A gapped choke core has to be held down on its base so that it cannot buzz, and this part does it, 20,000 times a year. With the datum on the panel under the core's centre, the core's top is at z = 104.55 and its ends at x = ±45; the top corners are cut back 6 along and 1.5 down. On the way down, the coils' bores leave 0.8 beside the core and 23.4 across. Below the core, at each end, the base has a tab 8 wide and 2 thick, its middle line rooted at x = ±44 and z = 13.6. It starts nearly level and is then pressed down to 50 degrees from the upright. The base's foot bend rises to z = 3.6. About 250 N is wanted at each end. The part crosses the core's outer air gaps, which it must not bridge magnetically.

Non-magnetic and springy points to half-hard stainless 304, stamped and bent as an inverted U from 0.6 x 22 strip. It passes the bores with 0.2 to spare in thickness.

Over the cut corners the strap is a leaf spring 6 long. As a cantilever it gives 3EI/L³ x 0.2 = 212 N, and the upright's restraint should raise that to about 250 N. The bending stress is about 965 MPa, above yield, so the shoulder takes some set on the first draw. The tabs are therefore pressed to a force, and the remaining preload must be tested.

Each end has a window 9.5 wide from z = 11.15 to 17. Its lower edge hooks under the tab, and 5.65 of metal below carries the pull. The tips taper to 13 to find the bores and end at z = 5.5, clear of the foot bend.

CAD program (CadQuery, mm):

```python
"""Strap."""

from math import radians, sin, tan
import cadquery as cq

CORE_L = 90
YOKE = 19.5
LEG_H = 45
GAP = 1.05
BASE_H = 19.5
BASE_T = 2
TAB_ROOT = 13.6
TAB_ANGLE = 50
PILOT = 4  # die pilot in the middle of base and strap
YOKE_TOP = BASE_H + YOKE
I_Z = YOKE_TOP + LEG_H + GAP
CORE_TOP = I_Z + YOKE
STRAP_W, STRAP_T, STRAP_BEND = 22, 0.6, 1.2
PRELOAD = 0.2
STRAP_END, TIP_W, TIP_H, TIP_R = 5.5, 13, 5.5, 3
WINDOW_W, WINDOW_TOP, WINDOW_R = 9.5, 17, 0.5
WINDOW_Z = TAB_ROOT + PRELOAD - BASE_T / 2 / sin(radians(TAB_ANGLE)) - (BASE_T / 2 + STRAP_T) / tan(radians(TAB_ANGLE))


def block(length, top, radius):
    """A block as wide as the strap, from the strap's ends up, with rounded top corners."""
    return (
        cq.Workplane("XY", origin=(0, 0, STRAP_END))
        .box(length, STRAP_W, top - STRAP_END, centered=(True, True, False))
        .edges("|Y and >Z")
        .fillet(radius)
    )


half = [(TIP_W / 2, STRAP_END), (STRAP_W / 2, STRAP_END + TIP_H), (STRAP_W / 2, CORE_TOP + 2 * STRAP_T)]
side = (
    cq.Workplane("YZ")
    .polyline(half + [(-y, z) for y, z in reversed(half)])
    .close()
    .extrude(CORE_L, both=True)
    .edges("|X and (not >Z)")
    .fillet(TIP_R)
)
window = (
    cq.Workplane("YZ")
    .center(0, (WINDOW_Z + WINDOW_TOP) / 2)
    .rect(WINDOW_W, WINDOW_TOP - WINDOW_Z)
    .extrude(CORE_L, both=True)
    .edges("|X")
    .fillet(WINDOW_R)
)
pilot = cq.Workplane("XY").circle(PILOT / 2).extrude(CORE_TOP + 2 * STRAP_T)

strap = (
    block(CORE_L + 2 * STRAP_T, CORE_TOP + STRAP_T, STRAP_BEND + STRAP_T)
    .cut(block(CORE_L, CORE_TOP, STRAP_BEND))
    .intersect(side)
    .cut(window)
    .cut(pilot)
)

result = strap
```
